A ground radar cart needs its left frame side, upright, 2 a year, with no metal beside the antennas. Positions run from the ground under the drive axle; the inner face stands 530 mm left of centre. The drive hub brings a 23.9 mm sleeve, 20 long, at height 305, and two 16 mm pins 46.8 behind and ahead of it, 27 lower, with 60 N m at peak. The front axle (12 mm) is 568 ahead, 175 high. A beam (65 to 90 behind, 210 to 335 high, M12 bolt at 275) and a 36 x 25 rail (85 ahead, 160 high, M8 screw) both end 5 mm past the inner face. A front rail lies at height 205 on M6 screws 521 and 551 ahead. The antennas' guide hangs 100 N on four M6 screws, 259 and 303 ahead, 148 and 170 high.

The hub's sleeve sets the thickness: PA6 plate faced to 20 mm. At two a year a router cuts the outline, axle holes and housings with the inner face up, and a jig guides the small holes.

The low rail sits in a closed housing and the beam in an open groove 25.2 mm wide, both 5 mm deep. They stop twist; the M12 bolt carries the beam's vertical load. The rear pin has a 16.5 mm hole. At 60 N m it presses with 60 / 0.054 = 1.1 kN, or 3.5 MPa on 16 x 20 mm. The front edge is cut back to 38.5 mm from the axle, so the other pin passes it with 0.3 mm to spare.

Between the wheels the plate narrows to a sill 47 mm high. The 100 N at mid-span gives 14 N m and about 2 MPa. The hub's 60 N m also runs along the sill to the front wheel. Together they make at most 74 N m, or 10 MPa on 20 x 47 mm; moist PA6 yields at about 40. The guide's threads are blind, 13.5 mm deep. There is a second front axle hole 595 mm ahead, and a spare 6.6 mm hole below the drive axle.

The part in CadQuery (millimetres):

```python
"""Left side member, drawn lying flat: x runs back from the drive axle, y up from the ground, z to the cart's left from the inner face."""

import math
import cadquery as cq

SIDES = (-1, 1)
PITCH = {3: 0.5, 4: 0.7, 5: 0.8, 6: 1, 8: 1.25, 10: 1.5, 12: 1.75}  # ISO metric coarse
CLEAR = {3: 3.4, 4: 4.5, 5: 5.5, 6: 6.6, 8: 8.5, 10: 11, 12: 13}

DRIVE_R = 305
FRONT_R = 175
WHEELBASE = 568
SIDE_T = 20  # thickness of the side members
BEAM_Y = 65
BEAM_T = 25
HOUSING = 5  # the beam's ends lie in grooves
TIE_Z = 275
SILL_LOW, SILL_TOP, NOSE_TOP, NECK = 138, 185, 205, 38.5
SIDE_OUTLINE = [(105, 340, 8), (-NECK, 340, 34), (-NECK, 262, 40), (-78, SILL_TOP, 20), (-445, SILL_TOP, 100), (-490, NOSE_TOP, 40),
                (-618, NOSE_TOP, 26), (-618, 150, 28), (-545, SILL_LOW, 80), (10, SILL_LOW, 60), (55, 200, 20), (105, 200, 10)]  # x, y, corner radius
RAIL_Y = -536
RAIL_SCREWS = [(RAIL_Y + y, SIDE_T / 2) for y in (-15, 15)]
LOW_W, LOW_H, LOW_R, LOW_Y, LOW_Z = 36, 25, 4, -85, 160  # housed in the side members like the beam
TRAY_Y = -281
GUIDE_SCREWS = [(TRAY_Y + s * 22, z) for s in SIDES for z in (148, 170)]
COLLAR_SLEEVE = 24
AXLE_D = 12
PIN_R = 54
PIN_D = 16
PIN_REAR = (PIN_R * math.sin(math.radians(60)), DRIVE_R - PIN_R / 2)
SIDE_FACE_HOLES = [(0, DRIVE_R, COLLAR_SLEEVE), (*PIN_REAR, PIN_D + 0.5), (-WHEELBASE, FRONT_R, AXLE_D + 0.1),
                   (BEAM_Y + BEAM_T / 2, TIE_Z, CLEAR[12]), (-595, 186, AXLE_D + 0.1),  # the last is a spare place for the front axle
                   (-11, 254, CLEAR[6])]  # a spare one under the axle


def tapped(places, m, depth):
    """Tapped holes with their deeper tap drill, running along the workplane's normal."""
    thread = places.circle(m / 2).extrude(depth)
    drill = places.circle(tap_drill(m) / 2).extrude(depth + 3 * PITCH[m])
    return thread.union(drill)


def tap_drill(m):
    return round(m - PITCH[m] + 0.01, 1)


def beam_groove():
    return (
        cq.Workplane("XY")
        .box(BEAM_T + 0.2, 180, HOUSING, centered=(True, True, False))
        .translate((BEAM_Y + BEAM_T / 2, TIE_Z, 0))
    )


def low_rail_housing():
    return (
        cq.Workplane("XY")
        .box(LOW_W + 0.3, LOW_H + 0.3, HOUSING, centered=(True, True, False))
        .edges("|Z")
        .fillet(LOW_R)
        .translate((LOW_Y, LOW_Z, 0))
    )


side = cq.Workplane("XY").polyline([(x, y) for x, y, _ in SIDE_OUTLINE]).close().extrude(SIDE_T)
for x, y, r in SIDE_OUTLINE:
    side = side.edges(cq.selectors.NearestToPointSelector((x, y, SIDE_T / 2))).fillet(r)

side = side.cut(beam_groove()).cut(low_rail_housing())

for x, y, d in SIDE_FACE_HOLES:
    side = side.faces(">Z").workplane(origin=(x, y, SIDE_T)).hole(d)

# For the front rail, the low rail and the sled's guide
side = side.cut(tapped(cq.Workplane("XZ", origin=(0, NOSE_TOP, 0)).pushPoints(RAIL_SCREWS), 6, 18))
side = side.faces(">Z").workplane(origin=(LOW_Y, LOW_Z, SIDE_T)).cskHole(CLEAR[8], 2.24 * 8, 90)  # ISO 10642 head
side = side.cut(tapped(cq.Workplane("XY").pushPoints(GUIDE_SCREWS), 6, 13.5))

result = side
```
